People sometimes carry a loaded wafer pod by hand, gripping its sides. This is the handle on the right.

Positions in mm from the wafers' axis (x right, y rearward) and the pod's underside:
- Base: two columns, 17 across at their tops, z 33, at (184,-13) and (184,48). A 4.2 screw comes up 10 through each.
- Roof: one boss, 9.6 across, from z 294 to 306 at (173.5,-68), drilled from above for a 4.2 screw.
- The pod's side wall lies at x 168 or less behind y -72. Fingers must fit between it and the grip.
- Stocker bays leave room out to x 235.

One handle alone must hold the full pod, 76 N upward. The pod's mass is limited, so weight counts. Surfaces should measure 1e5 to 1e9 ohms. Use is at 15 to 40 °C, with washing at up to 70 °C. We need 20,000 a year.

Three fixing points are given, so the handle has two legs on the base and a stem that leans in to the roof boss. Its cap, 4.5 thick, lies on top of that boss under the screw's head, so an upward pull is held there as well as at the feet.

The grip's middle is at x 213, which leaves 30 to 34 for fingers between z 144 and 216, still to be tried with gloves. At x 200 there would be only 17 to 21. That is too little: a large man's fingers are about 20 thick at the middle joint, before any glove, and handles usually leave 30 or more. The legs and stem lean out to the grip, whose outer face is at x 226, within the bay's 235. The lever from the feet is 29 instead of the 16 at x 200, and 76 N there gives 76 × 29 = 2.2 N m instead of 1.2. The feet and the roof boss, 273 apart in height, hold that with about 8 N sideways at each end.

It is injection moulded in carbon-filled dissipative polycarbonate. A solid grip about 26 thick would be heavy, cool slowly and sink. Pockets from both faces therefore leave a lattice of ribs on a 3 thick middle web. The legs and stem are cored from the side toward the pod, so their outer faces stay smooth. A flat thumb rest tops the grip.

The model, in FreeCAD:

```python
"""Right handle."""

import math

import FreeCAD as App
import Part
from FreeCAD import Vector

FINE_DRAFT = 0.6  # degrees
RIB = 2.5
SIDES = (-1, 1)
PILOT = 3.8
CLEAR = 4.5
FOOT_X, FOOT_Y, FOOT_Z = 184, (-13, 48), 33
STEM_AT = (173.5, -68)
STEM_Z = (294, 306)
STEM_CAP = 4.5
HEAD_X, HEAD_Z = 202, 257
GRIP = [*[(z, FOOT_X, FOOT_Y[0], 7.5, 10) for z in (FOOT_Z, 41, 49, 57)], (66, 185, FOOT_Y[0], 7.5, 10), (80, 189, -10, 8, 11),  # the front leg runs into the grip
        (93, 195, 1, 8, 13), (106, 201.5, 18, 8, 15), (117, 206.5, 30, 9, 16), (129, 210.5, 35, 10.5, 18), (144, 213, 34, 12.5, 22),  # far enough out for fingers behind it
        (158, 213, 28.5, 13, 23), (172, 213, 21, 13, 24), (186, 213, 12, 13, 25), (201, 213, 2, 13, 26), (216, 211, -9, 14, 29),
        (228, 208, -14, 13.5, 25), (240, 204, -18, 13.5, 24), (250, HEAD_X, -24, 14.5, 27), (HEAD_Z, HEAD_X, -30, 17, 32)]
REAR_LEG = [*[(z, x, FOOT_Y[1], a, b) for z, x, _, a, b in GRIP[:5]], *[(z, x, y, 7.4, 9.5) for (z, x, *_), y in zip(GRIP[5:], (45, 40, 36, 33))]]
FORK = [(103, 200, 22, 7.5, 26), (114, 205, 28.5, 8.5, 17.5)]
STEM = [(HEAD_Z + 1, HEAD_X, -64, 7, 11), (263, HEAD_X - 4, -64, 8, 14), (269, 191.5, -64, 9, 17), (277, 183, -65, 7.5, 15), (284, 177.5, -67, 7, 11.5),
        *[(z, 175.5, STEM_AT[1], 7, 10) for z in (291, 297, 302, 306, STEM_Z[1] + STEM_CAP)]]
THUMB_REST = [(11, 4.5, 4, 1.5), (4, 1.5, 12, 2), (-10, 0, 17.5, 2), (-35, 0, 19.5, 2), (-62, 0.5, 15, 2), (-74, 2, 9, 2), (-79, 3, 3, 1.5)]  # y, rise, half axes
LATTICE_Z, LEG_RIBS, STEM_RIBS, NECK_Z = (140, 172, *range(206, 256, 7)), (45, 64, 78, 91, FORK[0][0]), (HEAD_Z, 268, 276, 286, STEM_Z[1]), 124
FEET = [(FOOT_X, y) for y in FOOT_Y]


def smooth_loft(wires):
    """A smooth solid through closed wires."""
    return Part.makeLoft(wires, True, False, False, 8)


def limb(rows):
    """A smooth bar through level ellipses."""
    wires = []
    for z, x, y, a, b in rows:
        ellipse = Part.Ellipse(Vector(x, y + b, z), Vector(x - a, y, z), Vector(x, y, z))
        wires.append(Part.Wire([ellipse.toShape(math.pi / 2, 5 * math.pi / 2)]))
    return smooth_loft(wires)


def thumb_rest():
    """A smooth, flat bar through upright ellipses."""
    wires = []
    for y, rise, a, b in THUMB_REST:
        z = HEAD_Z + rise
        ellipse = Part.Ellipse(Vector(HEAD_X - a, y, z), Vector(HEAD_X, y, z + b), Vector(HEAD_X, y, z))
        wires.append(Part.Wire([ellipse.toShape()]))
    return smooth_loft(wires)


def row_at(rows, z):
    """The row at height z, between the given ones."""
    low, high = next(pair for pair in zip(rows, rows[1:]) if z <= pair[1][0])
    return [u + (v - u) * (z - low[0]) / (high[0] - low[0]) for u, v in zip(low, high)]


def cells(rows, heights, columns, web=False):
    """Drafted pockets between ribs: from the hidden side to the outer wall, or from both sides to a middle web."""
    pockets = []
    for z0, z1 in zip(heights, heights[1:]):
        low, high = row_at(rows, z0 + RIB), row_at(rows, z1)
        for u0, u1 in columns:
            for s in SIDES if web else (-1,):
                floor, mouth = [], []
                for (z, x, y, a, b), u, dy, dz in ((low, u0, -1, -1), (low, u1, 1, -1), (high, u1, 1, 1), (high, u0, -1, 1)):
                    lean = (high[2] - low[2] + u * (high[4] - low[4])) / (high[0] - low[0])
                    depth = 1.5 * s if web else a * math.sqrt(1 - (max(-u0, u1) * (1 - RIB / b)) ** 2) - RIB
                    floor.append(Vector(x + depth, y + u * (b - RIB), z))
                    mouth.append(Vector(x + 18 * s, y + u * (b - RIB) + 0.45 * dy + 0.3 * dz * lean, z + 0.3 * dz))
                wires = [Part.makePolygon([*points, points[0]]) for points in (floor, mouth)]
                pockets.append(Part.makeLoft(wires, True, True))
    return pockets


def make_right_handle():
    lattice, channel = [(0.41 * k - 0.13, 0.41 * k + 0.13) for k in range(-2, 3)], [(-0.8, 0.8)]
    handle = limb(GRIP)
    handle = handle.fuse(limb(REAR_LEG))
    handle = handle.fuse(thumb_rest())
    handle = handle.fuse(limb(STEM))
    handle = handle.cut(cells(GRIP, LATTICE_Z, lattice, web=True))
    # Coring on the side toward the shell
    handle = handle.cut([*cells(FORK, [z for z, *_ in FORK], channel), *cells(GRIP, (FORK[1][0], NECK_Z), channel),
                         *cells(GRIP, (NECK_Z, LATTICE_Z[0]), lattice), *cells(STEM, STEM_RIBS, channel)])
    for leg in (GRIP, REAR_LEG):
        handle = handle.cut([*cells(leg, (FOOT_Z, LEG_RIBS[0]), [(-1, -0.55), (0.55, 1)]), *cells(leg, LEG_RIBS, channel)])

    # gate pad
    pad_y, pad_z = FOOT_Y[1] + REAR_LEG[3][4], REAR_LEG[3][0]
    handle = handle.fuse(Part.makeBox(2.5, 1.4, 6, Vector(FOOT_X - 2.5 / 2, pad_y - 1.4 / 2, pad_z - 6 / 2)))

    depth = 11.5
    tip = PILOT / 2 - depth * math.tan(math.radians(FINE_DRAFT))
    handle = handle.cut([Part.makeCone(PILOT / 2, tip, depth, Vector(x, y, FOOT_Z)) for x, y in FEET])

    z0, z1 = STEM_Z[1] - 1, STEM[-1][0]
    handle = handle.cut(Part.makeCylinder(CLEAR / 2, z1 - z0, Vector(*STEM_AT, z0)))
    return handle.removeSplitter()


result = make_right_handle()
Part.show(result)
```
